Needed: the moving block of an oscillator that weaves a welding torch from side to side. Depths are from the housing's back face, heights from the rods' plane.

1. It slides on two 12.7 mm rods at depths of 36 and 100 mm, in ball bushes 22.2 mm across and 31.75 mm long.
2. A ball nut, 18 mm across and 30 mm long, drives it at 66 mm.
3. The pocket it runs in is 104.45 mm wide. Its back wall ends at 12 mm, with 10 mm corner radii. Travel is 30 mm each way, ended by the pocket's sides.
4. A lid lies 44.4 mm above the rods' plane.
5. A 12 mm home switch looks at its side, 31 mm deep and 26 mm up.
6. The torch mount bolts on at 136 mm, with four M5 screws, 28 mm apart across and 48 mm in height. It weighs 10 kg, centred 155 mm further out.
7. 240 a year.

The width follows from the travel: 104.45 - 60 = 44.45 mm, which is a stock bar size and longer than the bushes. I use 6061 because the block is reversed at every weave.

The torch's weight tips the block about its front rod. That puts 98 x 191 / 64 = 290 N on the rear bush and 390 N on the front one. This is a heavy load for ball bushes of this size, which are rated at about 510 N for 50 km. The front one can be counted on for 50 x (510 / 390)³ = 110 km, or some 900,000 full weaves of 120 mm, so the bushes are wearing parts and must be changed by then.

The back face stands at 22 mm, just clear of the pocket's corner radii. This leaves only 2.9 mm of wall behind the rear bush, which is the thinnest place. A height of 76.2 mm covers the home switch and the M5 threads, and stays 6 mm under the lid.

The block is sawn from bar, then reamed for the bushes and the nut. A set screw from above holds the nut, so the nut needs no flange.

CAD program (build123d, mm):

```python
"""Weave slider."""

from build123d import *

X, Y, Z = Vector(1, 0, 0), Vector(0, 1, 0), Vector(0, 0, 1)
BASE, CUT = (Align.CENTER, Align.CENTER, Align.MIN), Mode.SUBTRACT


def frame(origin, z=Z, x=None):
    """A place: its origin, the way of its z axis and of its x axis."""
    return Plane(origin, x or (Y if abs(z.X) > 0.9 else X), z).location


def grid(xs, ys):
    return [(x, y) for x in xs for y in ys]


def corners(x, y):
    return grid((-x, x), (-y, y))


HOUSED = 0.03
SLIDER_W = 44.45
SLIDER_H = 76.2
SLIDER_FROM = 22
SLIDER_TO = 136
WEAVE_RODS = (36, 100)
WEAVE_SCREW_X = 66
WEAVE_NUT_D = 18
WEAVE_BUSH_D = 22.225
SWIVEL_SCREWS = corners(14, 24)


def bosses(points, diameter, height, way=Z, mode=Mode.ADD):
    with Locations(*[frame(p, way) for p in points]):
        Cylinder(diameter / 2, height, align=BASE, mode=mode)


def holes(points, diameter, depth, face=Z):
    """Holes into the face that looks that way; a tapped hole has its thread's major diameter."""
    bosses(points, diameter, depth, -face, CUT)


with BuildPart() as slider:
    with BuildSketch(Plane.XY.offset(-SLIDER_H / 2)):
        with Locations((SLIDER_FROM, 0)):
            Rectangle(SLIDER_TO - SLIDER_FROM, SLIDER_W, align=(Align.MIN, Align.CENTER))
    extrude(amount=SLIDER_H)
    holes([(x, SLIDER_W / 2, 0) for x in WEAVE_RODS], WEAVE_BUSH_D - HOUSED, SLIDER_W, Y)
    holes([(WEAVE_SCREW_X, SLIDER_W / 2, 0)], WEAVE_NUT_D, SLIDER_W, Y)
    holes([(WEAVE_SCREW_X, 0, SLIDER_H / 2)], 6, SLIDER_H / 2)
    holes([(SLIDER_TO, y, z) for y, z in SWIVEL_SCREWS], 5, 14, X)

result = slider.part
```
